Knee armour for a toy robot comes in two halves that meet on the leg's middle seam. Yours is the half facing the other leg. It stays on the shin for good.

Datum: ankle axis on the seam; y back, z up, h toward the other leg. The shin's surface, continued upward, is a flat front, a chamfer and a flat side:

| z | Front y | Side h | Chamfer y × h |
|---|---|---|---|
| 27 | −20.6 | 14.3 | 2.5 × 3 |
| 37 | −22.3 | 14 | 4.5 × 8 |
| 47 | −25.3 | 14 | 7 × 11 |
| 58 | −26.3 | 14 | 7.5 × 11 |
| 68 | −25 | 12.6 | 6.5 × 9 |
| 76.5 | −21.5 | 8 | 4 × 4.5 |

The shin itself ends at z 63 in front and z 52 at the side. Above that only the thigh lies inside, its front leaning from y −15.2 at z 63 to y −15.9 at z 78. The shin's grille, y −25 to −18 and z 41 to 62, must show. The groin comes to h 11.5 at z 78. Knocks and drops are the only loads. The outer half follows yours. 150,000 a year.

The guard never comes off, so I bond it. Bonding needs an even gap, so the guard repeats the shin's surface 0.1 mm outside it and is 1.5 mm thick. Lavender ABS suits both the cement and the mould, which opens straight along h.

The guard reaches from about z 34 to 78. At the side it runs back to y −2.1 for a broad bonding face, and above the shin it narrows to the front. At its top it is under 10 mm deep and clears the groin.

A window from z 39.5 to 63 shows the grille. It starts 4.2 mm from the seam, so the two halves leave a bar 8.4 mm wide down the front, which ties top and bottom together.

Above z 63 there is no shin to bond to, and the halves could spring apart. One screw holds them there, at y −19.8, z 68, just in front of the thigh. Its well is in this half, so the head faces the other leg and is hardly seen.

A flat disc of 8.5 mm at the side suggests a knee pivot, and a thicker band finishes the brow.

CAD program (CadQuery, mm):

```python
"""Right knee guard inner. The ankle axis lies at u 4, v 29: u is y + 4, v is z + 29, and h runs from the seam toward the other leg."""

import cadquery as cq
from math import acos, cos, hypot, radians, tan

WALL = 1.6
DRAFT = 1
BOND = 0.1
TOP = 60  # higher than any half
CLEARANCE, BOSS, WELL, TUBE, SOCKET, SEAT = 2.6, 4.4, 4.9, 7.2, 0.8, 2.2


def outline(points, h, by=0):
    """The closed wire at h through the corners (u, v, radius) of a counterclockwise outline, moved inward and each rounded by its radius."""
    spots = [cq.Vector(p[0], p[1], h) for p in points]
    runs = []
    for k, (spot, p) in enumerate(zip(spots, points)):
        come = (spot - spots[k - 1]).normalized()
        go = (spots[(k + 1) % len(spots)] - spot).normalized()
        spot = spot + cq.Vector(0, 0, 1).cross(come + go) * (by / (1 + come.dot(go)))
        if len(p) > 2:
            radius = p[2] - by * (1 if come.cross(go).z > 0 else -1)
            half = acos(max(-1, min(1, come.dot(go)))) / 2
            back = radius * tan(half)
            middle = spot + (go - come).normalized() * (radius / cos(half) - radius)
            runs.append([spot - come * back, middle, spot + go * back])
        else:
            runs.append([spot])
    edges = []
    for run, following in zip(runs, [*runs[1:], runs[0]]):
        if len(run) > 1:
            edges.append(cq.Edge.makeThreePointArc(*run))
        edges.append(cq.Edge.makeLine(run[-1], following[0]))
    return cq.Wire.assembleEdges(edges)


def pad(points, h0, h1, draft=DRAFT):
    """An outline drawn from h0 up to h1 with draft."""
    by = tan(radians(draft)) * (h1 - h0)
    return cq.Workplane(obj=cq.Solid.makeLoft([outline(points, h0), outline(points, h1, by)], True))


def post(at, d, h0, h1, draft):
    """A round pin of diameter d at h0 that narrows toward h1 (it widens if the draft is negative)."""
    tip = d / 2 - (h1 - h0) * tan(radians(draft))
    return cq.Workplane(obj=cq.Solid.makeCone(d / 2, tip, h1 - h0, cq.Vector(*at, h0), cq.Vector(0, 0, 1)))


def arch(v, u0, u1, high, shape, lean, shear):
    """One section of a hull. shape: the two chamfers of its flat-sided outline and the rise of the first."""
    a, b, rise = (*shape, shape[0])[:3]
    points = [
        (u0, -0.5),
        (u0 + lean * (high - rise), high - rise),
        (u0 + a, high),
        (u1 - b, high),
        (u1 - lean * (high - b), high - b),
        (u1, -0.5),
    ]
    return cq.Wire.makePolygon([cq.Vector(u, v + shear * h, h) for u, h in points], close=True)


def hull(rows, wall=0):
    """A half body lofted along v through rows (v, u0, u1, height, shape); with wall, the room inside it, or a skin outside if negative."""
    sections, last = [], len(rows) - 1
    for k, (v, u0, u1, high, shape) in enumerate(rows):
        a, b = rows[max(k - 1, 0)], rows[min(k + 1, last)]
        slopes = [sign * (b[i] - a[i]) / (b[0] - a[0]) for i, sign in ((1, -1), (2, 1), (3, 1))]
        mean, end = sum(slopes) / 3, (k == 0) - (k == last)
        shift = wall * (end or mean / hypot(1, mean))
        grow = [s * shift - wall * hypot(1, s) for s in slopes]
        shape = tuple(max(c - 0.6 * wall, 0.6) for c in shape)
        sections.append(arch(v + shift, u0 - grow[0], u1 + grow[1], high + grow[2], shape, 0.025, end * tan(radians(DRAFT))))
    return cq.Workplane(obj=cq.Solid.makeLoft(sections, False))


SHIN_ROWS = [
    (14, -21.5, 31, 16.6, (2.5, 9)),
    (25, -21.8, 31, 16.8, (2.5, 9)),
    (36, -21, 30.5, 16.5, (2.5, 9)),
    (46, -18, 28, 15.3, (2.5, 8)),
    (56, -16.6, 25, 14.3, (2.5, 7, 3)),
    (66, -18.3, 23.5, 14, (4.5, 5, 8)),
    (76, -21.3, 23, 14, (7, 4, 11)),
    (87, -22.3, 23, 14, (7.5, 4, 11)),
    (97, -21, 23, 12.6, (6.5, 4, 9)),
    (105.5, -17.5, 23, 8, (4, 4, 4.5)),
]
KNEE_SIDE = [(-30, 62), (-16, 63.5), (-9, 68.3), (1.4, 67.8, 6.5), (1.4, 82, 6.5), (-7.5, 81.5, 2), (-10.5, 96, 20), (-13, 110), (-30, 110)]
KNEE_WINDOW, KNEE_SILL = [(-27, 68.5), (-13.6, 69.5, 1.5), (-14, 91, 1.5), (-27, 92)], 4.2
KNEE_PIVOT = (-4.8, 74.8)
KNEE_SCREW = (-15.8, 97)


def knee_guard():
    band = pad([(-30, 99), (0, 99), (0, 112), (-30, 112)], -0.5, 3.2).intersect(hull(SHIN_ROWS, -WALL - 0.8))
    groove = cq.Workplane(origin=(*KNEE_PIVOT, 16)).circle(3.4).circle(2.9).extrude(1)
    above = cq.Workplane().box(200, 300, TOP, centered=(True, True, False))
    # the room inside, which leaves the screw well standing
    room = hull(SHIN_ROWS, -BOND).cut(post(KNEE_SCREW, TUBE, 0, TOP, -0.6))
    well = (
        cq.Workplane("XZ", origin=(*KNEE_SCREW, 0))
        .polyline([
            (0, -1),
            (BOSS / 2 + 0.1, -1),
            (BOSS / 2 + 0.1, SOCKET),
            (CLEARANCE / 2, SOCKET),
            (CLEARANCE / 2, SEAT),
            (WELL / 2, SEAT),
            (WELL / 2 + 0.0105 * TOP, TOP),
            (0, TOP),
        ])
        .close()
        .revolve(360, (0, 0, 0), (0, 1, 0))
    )
    return (
        hull(SHIN_ROWS, -WALL)
        .union(band)
        .union(post(KNEE_PIVOT, 8.5, 15, 16.3, 10))
        .cut(groove)
        .intersect(above)
        .cut(room)
        .cut(well)
        .intersect(pad(KNEE_SIDE, -1, 30, draft=-2))
        .cut(pad(KNEE_WINDOW, KNEE_SILL, 30, draft=-0.6))
    )


result = knee_guard()
```
